The front cover of a driverless stacker hides the drive, battery and electronics, and is the face that people see. Heights are above the floor, x from the centre line.

- It meets the side walls at x ±420, along its rear edges, and the upper covers at height 1,075, with 1 mm gaps. A hood's lip, 398 wide, hangs down to 1,053 in the middle.
- It may reach 230 mm ahead of its rear edges, and starts just above a deck whose top is at 176.
- M5 threads wait at both sides, 14 mm ahead of the wall edges, at heights 230, 520 and 800, and in front at x ±214, height 1,060.
- Two 80 mm fans blow at x ±330, height 420; a speaker sits at x 330, height 265.
- A dark trim strip, 3 mm thick, lies along the foot and must not stand proud.
- 5 to 40 °C. Removed for every service.
- 300 a year, with no money for large moulds.

One piece 840 mm wide and 896 high, at 300 a year, suits vacuum forming: a single-sided tool and ABS sheet that is 4 mm thick once formed. The tool is hollow, so the outer face is the exact one and the gaps to the neighbours hold.

The front curves at 850 mm radius, with 75 mm corners and a raised centre facet, which stiffen the thin wall. The sides open rearward by 3 degrees for release. Formed steps slope at 35 degrees with rounded edges, so the sheet draws into them.

After forming, the router cuts 21 vent slots on each side, about 37 cm² per side, and the notch for the hood's lip. A recess takes the trim strip and its bond: its floor lies 4 mm under the 850 mm curve, so 7 mm under the raised facet around it, and the 3 mm strip stays nearly 4 mm behind the facet's face.

Eight 7.5 mm holes sit under flanged M5 heads. Between the outer side screws, 570 mm apart, ABS grows 0.8 mm more than steel over 20 K, and the holes absorb it.

CAD program (build123d, mm):

```python
"""Front shell."""

import math
from build123d import *

SIDES = (1, -1)
HALF_W = 420
NOSE_Y, FRONT_R, CORNER_R = 47, 850, 75
FRONT_CY = NOSE_Y + FRONT_R
SEAM_Y = 246
SEAM_Z = 1075  # shell to shoulder covers
GAP = 1  # between covers
SKIN = 4  # wall of the formed covers
SHELL_Z = 178
SHELL_DRAFT = 3
FACET = 3  # the tapered centre facet stands proud by this
CREASE_X = (207, 301)  # at the shell's foot and at the seam
RAMP, BLEND = 35, 4  # slope of every formed step, and the radius of its edges
STRIP_X = 190
STRIP_TOP = 226
STRIP_DEEP = 4
VENT_X, VENT_DEEP = 320, 3
VENT_PANEL = [(254, 202, 22), (386, 206, 22), (370, 550, 18), (274, 560, 18), (238, 307, 150)]  # x, z, corner radius
VENT_LONG = [(285, 320, 10), (365, 320, 10), (356, 525, 10), (309, 525, 10)]
VENT_SHORT = [(285, 240, 12), (365, 240, 12), (365, 286, 12), (285, 286, 12)]
SLOT_W, SLOT_PITCH, SLOT_OUT = 4.763, 10, 347
VENT_SLOTS = [(300 + 21 * k / 17, 336 + SLOT_PITCH * k) for k in range(18)] + [(301, 253 + SLOT_PITCH * k) for k in range(3)]  # inner end, z
SHELL_SCREW_Y, SHELL_SCREW_Z = 232, (230, 520, 800)
RAIL_SCREW_X, RAIL_Z = 214, 1060
SHOULDER_IN = 180
SPLIT_AT = (199, 68, SEAM_Z)
HOOD_LIP_Z = 1053
LOW = (Align.CENTER, Align.CENTER, Align.MIN)
HIGH = (Align.CENTER, Align.CENTER, Align.MAX)


def sin(degrees):
    return math.sin(math.radians(degrees))


def cos(degrees):
    return math.cos(math.radians(degrees))


def tan(degrees):
    return math.tan(math.radians(degrees))


def corner(before, at, after, radius):
    """Start, middle and end of the arc that rounds a corner."""
    a, b = (before - at).normalized(), (after - at).normalized()
    half = a.get_angle(b) / 2
    return [at + a * (radius / tan(half)), at + (a + b).normalized() * (radius / sin(half) - radius), at + b * (radius / tan(half))]


def outline(points):
    """A face from its corners (u, v) or (u, v, radius)."""
    spots = [Vector(p[0], p[1]) for p in points]
    bends = [corner(spots[k - 1], spots[k], spots[(k + 1) % len(spots)], p[2]) if len(p) > 2 and p[2] else [spots[k]] for k, p in enumerate(points)]
    edges = []
    for before, bend in zip(bends[-1:] + bends, bends):
        if (bend[0] - before[-1]).length > 1e-6:
            edges.append(Edge.make_line(before[-1], bend[0]))
        if len(bend) > 1:
            edges.append(Edge.make_three_point_arc(*bend))
    face = Face(Wire(edges))
    return face if face.normal_at().Z > 0 else -face


def both_halves(points):
    """The corners of an outline that is symmetric about u = 0, from those of its right half."""
    return [*points, *((-p[0], *p[1:]) for p in points[::-1] if p[0])]


def grown(points, by):
    """Corners moved outward; the outline runs anticlockwise."""
    spots, out = [Vector(p[0], p[1]) for p in points], []
    for k, p in enumerate(points):
        a, b = (spots[k] - spots[k - 1]).normalized(), (spots[(k + 1) % len(spots)] - spots[k]).normalized()
        way = Vector(a.Y + b.Y, -a.X - b.X) / (1 + a.dot(b))
        out.append((p[0] + by * way.X, p[1] + by * way.Y, p[2] + math.copysign(1, a.cross(b).Z) * by if len(p) > 2 else 0))
    return out


def block(xs, ys, zs, mode=Mode.ADD):
    """A box between two x, two y and two z."""
    with Locations((sum(xs) / 2, sum(ys) / 2, sum(zs) / 2)):
        Box(abs(xs[1] - xs[0]), abs(ys[1] - ys[0]), abs(zs[1] - zs[0]), mode=mode)


def bore(plane, points, diameter, depth, mode=Mode.SUBTRACT):
    """Holes from points of a plane, down against its z."""
    with Locations(*(plane * Pos(*p) for p in points)):
        Cylinder(diameter / 2, depth, align=HIGH, mode=mode)


def recess(plane, points, depth, slope, rise):
    """The room of a formed recess: its floor lies depth under the plane, and its walls rise at a slope."""
    return extrude(plane.offset(-depth) * outline(points), rise, dir=plane.z_dir, taper=slope - 90, mode=Mode.PRIVATE)


def creases(shape, hollow=False):
    """The edges at which two faces meet at a blunt angle: all of them, or only the hollow ones."""
    normals = {}
    for face in shape.faces():
        for edge in face.edges():
            normals.setdefault(edge, []).append(face.normal_at(edge.position_at(0.5)))
    blunt = {edge: pair for edge, pair in normals.items() if len(pair) == 2 and 8 < pair[0].get_angle(pair[1]) < 80}
    return [edge for edge, (a, b) in blunt.items() if not hollow or shape.is_inside(edge.position_at(0.5) + (a - b).normalized() / 2)]


def front_plane(x, proud=0, z=0):
    """The plane that touches the curved front at x; its y is up."""
    angle = math.degrees(math.asin(x / FRONT_R))
    return Plane(((FRONT_R + proud) * sin(angle), FRONT_CY - (FRONT_R + proud) * cos(angle), z), x_dir=(cos(angle), sin(angle), 0), z_dir=(sin(angle), -cos(angle), 0))


def shell_side(side, z, depth=0):
    """The plane of the shell's drafted side at its screws."""
    out = Vector(side * cos(SHELL_DRAFT), -sin(SHELL_DRAFT), 0)
    return Plane(Vector(side * (HALF_W - (SEAM_Y - SHELL_SCREW_Y) * tan(SHELL_DRAFT)), SHELL_SCREW_Y, z) - out * depth, x_dir=(0, 0, 1), z_dir=out)


def body_plan(inset, back):
    """The body's outline in plan, from the curved front to y = back."""
    side = HALF_W - inset
    with BuildSketch() as plan:
        with Locations((0, FRONT_CY)):
            Circle(FRONT_R - inset)
        add(outline(both_halves([(side - SEAM_Y * tan(SHELL_DRAFT), 0), (side + (back - SEAM_Y) * tan(SHELL_DRAFT), back)])), mode=Mode.INTERSECT)
        fillet([v for v in plan.vertices() if abs(v.X) > SHOULDER_IN and v.Y < back - 1], CORNER_R - inset)
    return plan.sketch


def shell_form(inset, low, high, back):
    """All that lies behind the shell's face, inset from it."""
    step = inset * tan(RAMP / 2)
    feet = [front_plane(x, FACET - inset, z) for x, z in zip(CREASE_X, (SHELL_Z, SEAM_Z))]
    along, level = feet[1].origin - feet[0].origin, front_plane(sum(CREASE_X) / 2)
    bevel = Plane(feet[0].origin - level.x_dir * step, z_dir=(level.x_dir * cos(RAMP) - level.z_dir * sin(RAMP)).cross(along))
    vent = front_plane(VENT_X)
    flat = lambda points, by: grown([(FRONT_R * sin(math.degrees(math.asin(x / FRONT_R) - math.asin(VENT_X / FRONT_R))), z, r) for x, z, r in points], step - by)
    with BuildPart() as facet:
        with Locations((0, FRONT_CY, low)):
            Cylinder(FRONT_R + FACET - inset, high - low, align=LOW)
        block((0, HALF_W), (0, 150), (low, high), Mode.INTERSECT)
        split(bisect_by=bevel, keep=Keep.BOTTOM)
    with BuildPart() as strip:
        run = 20 / tan(RAMP)
        floor, top = NOSE_Y + STRIP_DEEP + inset, STRIP_TOP + step
        with BuildSketch(Plane.YZ):
            add(outline([(floor, low - 1), (floor, top), (floor - 20, top + run), (floor - 20, low - 1)]))
        revolve(axis=Axis((0, FRONT_CY, 0), (0, 0, 1)), revolution_arc=20)
        end = front_plane(STRIP_X, -STRIP_DEEP - inset)
        split(bisect_by=Plane(end.origin + end.x_dir * step, z_dir=end.z_dir * cos(RAMP) - end.x_dir * sin(RAMP)))
    with BuildPart() as form:
        extrude(Plane.XY.offset(low) * body_plan(inset, back), high - low)
        split(bisect_by=Plane.YZ)
        add(facet.part)
        add(strip.part, mode=Mode.SUBTRACT)
        for points, depth, under in ((VENT_PANEL, VENT_DEEP, 6), (VENT_LONG, 2 * VENT_DEEP, 2), (VENT_SHORT, 2 * VENT_DEEP, 2)):
            add(recess(vent, flat(points, under), depth + inset + under, RAMP, 12) - Solid.make_cylinder(FRONT_R - depth - inset, high, Plane((0, FRONT_CY, 0))), mode=Mode.SUBTRACT)
        mirror(about=Plane.YZ)
        fillet(creases(form.part, inset >= BLEND), BLEND + inset)
    return form.part


top, back = SEAM_Z - GAP / 2, SEAM_Y - GAP
with BuildPart() as shell:
    add(shell_form(0, SHELL_Z, top, back))
    add(shell_form(SKIN, SHELL_Z - 5, top + 5, back + 5), mode=Mode.SUBTRACT)
    with BuildSketch(Plane.XZ):
        for side in SIDES:
            for inner, z in VENT_SLOTS:
                with Locations((side * (inner + SLOT_OUT) / 2, z)):
                    SlotOverall(SLOT_OUT - inner, SLOT_W)
        with Locations((0, SEAM_Z)):  # the console hood's lip lies in this notch
            RectangleRounded(2 * (SPLIT_AT[0] + GAP), 2 * (SEAM_Z - HOOD_LIP_Z + GAP), 2.5)
    extrude(amount=-150, mode=Mode.SUBTRACT)
    for side in SIDES:
        for plane in [shell_side(side, z) for z in SHELL_SCREW_Z] + [front_plane(side * RAIL_SCREW_X, FACET, RAIL_Z)]:
            bore(plane.offset(1), [(0, 0)], 7.5, SKIN + 2)  # wide, under flanged M5 heads: the shell grows with heat

result = shell.part
```
